One clear pane covers each fuse of a 690 V switch; with three poles that is 60,000 a year. Datum: fuse centre, y up, depth behind the pane's back face. The pane lies in a recess 42.6 mm wide and 2 mm deep, and slides down 10 mm. Behind it, channel walls 36 mm apart end 11.7 mm deep. Their rear edges are exposed at y = -8 to 10 and -77 to -59. A pip on each wall at y = -31, from 9.2 to 11.7 mm deep, stands 0.8 mm into the channel. After 6 mm the pane must click and allow 4 mm probes through a fixed hole at y = 66 and to the lower blade, open from y = -51.3 to -81.5. Closed, both places are covered. The last 3 mm must lift two spring leaves by 3.4 mm. They lie 10.3 to 15 mm off centre, end at y = 33.7 and have their rear faces 5.5 mm deep.

Fuse markings must stay readable near live parts, so I mould the pane in clear V0 polycarbonate, 2 mm thick and 42 mm wide.

A tab at the top reaches y = 69 and covers the fixed hole; after 6 mm it has dropped clear. The pane's own 4.5 mm hole sits at y = -47.5, over solid plastic, and moves to -53.5, over the lower blade. A raised ring on the tab gives the finger a hold.

Four hooks, each 8 mm long, snap behind the channel walls and slide in the exposed runs, whose ends also stop the pane. They are about 1.4 mm thick and bend 0.6 mm over 12 mm: 1.5 x 1.4 x 0.6 / 12² = 0.9% strain. Two separate fingers click over the pips, so the hooks do no detent work.

Two fins with a 50° ramp get under the leaves after about 7 mm of travel and lift them 3.4 mm by the end. At the 6 mm click they have not touched them.

The model, in build123d:

```python
"""Window."""

from math import radians, tan
from build123d import *

DRAFT = 0.6
PLAY = 0.2
SIDE_PLAY = 0.3
BLADE_Z = 56
LUG_H = 10
NECK_H = 4
NECK_Z = BLADE_Z + 60
FRONT = 133.5
CHIN = -86.5
VIEW_HALF = 18
VIEW_HIGH = 48
SEAT_TOP = NECK_Z + NECK_H - PLAY
PANE_HALF, PANE_T, PANE_HIGH, TAB_Y, TAB_R, RING_D, RING_H = 21, 2, 57, 62, 7, 11, (2, 0.6)
PANE_Z = FRONT - PANE_T
PROBE_D = 4.5
PROBE_LOW = -47.5
SLIDE = 10
CLIP_L = 8
CLIP_T = 1.4
CLIP_ROWS = (6, -63)
BARB = 0.8
FINGER_Y = -28
FINGER_L = 4
FINGER_T = 1.8
LEAF_END = 33.7
LEAF_Z = NECK_Z + LUG_H
RAMP = (13.4, 15.1)
RAMP_ANGLE = 50
RAMP_LIFT = 3.4


def span(x0, x1, y0, y1, mode=Mode.ADD):
    """A rectangle by its edges."""
    with Locations(((x0 + x1) / 2, (y0 + y1) / 2)):
        Rectangle(abs(x1 - x0), abs(y1 - y0), mode=mode)


def drafted(x0, x1, y0, y1, root, tip, mode=Mode.ADD):
    """A rib or pocket that has these edges at the height root and narrows by the draft toward tip."""
    solid = Solid.extrude_taper(Face.make_rect(abs(x1 - x0), abs(y1 - y0)), (0, 0, abs(tip - root)), DRAFT)
    add(solid.moved(Location(((x0 + x1) / 2, (y0 + y1) / 2, root), (0 if tip > root else 180, 0, 0))), mode=mode)


def pane_outline(grow):
    span(-PANE_HALF - grow, PANE_HALF + grow, CHIN - 5 * grow, PANE_HIGH + grow)
    with Locations((0, PANE_HIGH)):
        SlotCenterToCenter(2 * (TAB_Y - PANE_HIGH), 2 * (TAB_R + grow), rotation=90)


def release_ramp():
    """The fin behind a pane that gets under a leaf of the fuse catch and lifts it, in the last 3 mm of the pane's travel."""
    run, z, back = 1 / tan(radians(RAMP_ANGLE)), LEAF_Z - PANE_Z - 1, VIEW_HIGH - SIDE_PLAY
    tip = LEAF_END + SLIDE - (RAMP_LIFT + 1) * run
    with BuildPart() as ramp:
        with BuildSketch(Plane.YZ):
            Polygon((tip, z), (tip, z - 1), (back - 2, z - 1), (back, 0), (tip - z * run, 0))
        extrude(amount=VIEW_HALF)
        drafted(*RAMP, 0, PANE_HIGH, 0, 2 * z, Mode.INTERSECT)
    return ramp.part


with BuildPart() as window:
    add(release_ramp())
    mirror(about=Plane.YZ)
    with BuildSketch():
        pane_outline(0)
    extrude(amount=PANE_T)
    # Finger ring on the tab, and the ring round the lower probe hole
    for y, height in zip((TAB_Y, PROBE_LOW), RING_H):
        with BuildSketch(Plane.XY.offset(PANE_T)), Locations((0, y)):
            Circle(RING_D / 2)
            Circle(RING_D / 2 - 1.5, mode=Mode.SUBTRACT)
        extrude(amount=height)
    with Locations((0, PROBE_LOW)):
        Hole(PROBE_D / 2)
    # Four hooks behind the cover's channel walls
    x, z = VIEW_HALF - SIDE_PLAY, SEAT_TOP - PANE_Z - PLAY
    with BuildSketch(*[Plane.XZ.offset(-y) for y in CLIP_ROWS]):
        Polygon((x - CLIP_T - 0.2, 0), (x - CLIP_T + 0.2, z - 2.4), (x, z - 2.4), (x + BARB, z - 0.5), (x + BARB, z), (x, z), (x, 0))
        mirror(about=Plane.YZ)
    extrude(amount=CLIP_L / 2, both=True)
    # Two spring fingers, which click over the cover's pips and hold the pane shut or open
    with Locations((0, FINGER_Y)), GridLocations(2 * x - FINGER_T, 0, 2, 1):
        drafted(-FINGER_T / 2, FINGER_T / 2, -FINGER_L / 2, FINGER_L / 2, 0, z + 0.5)

result = window.part
```
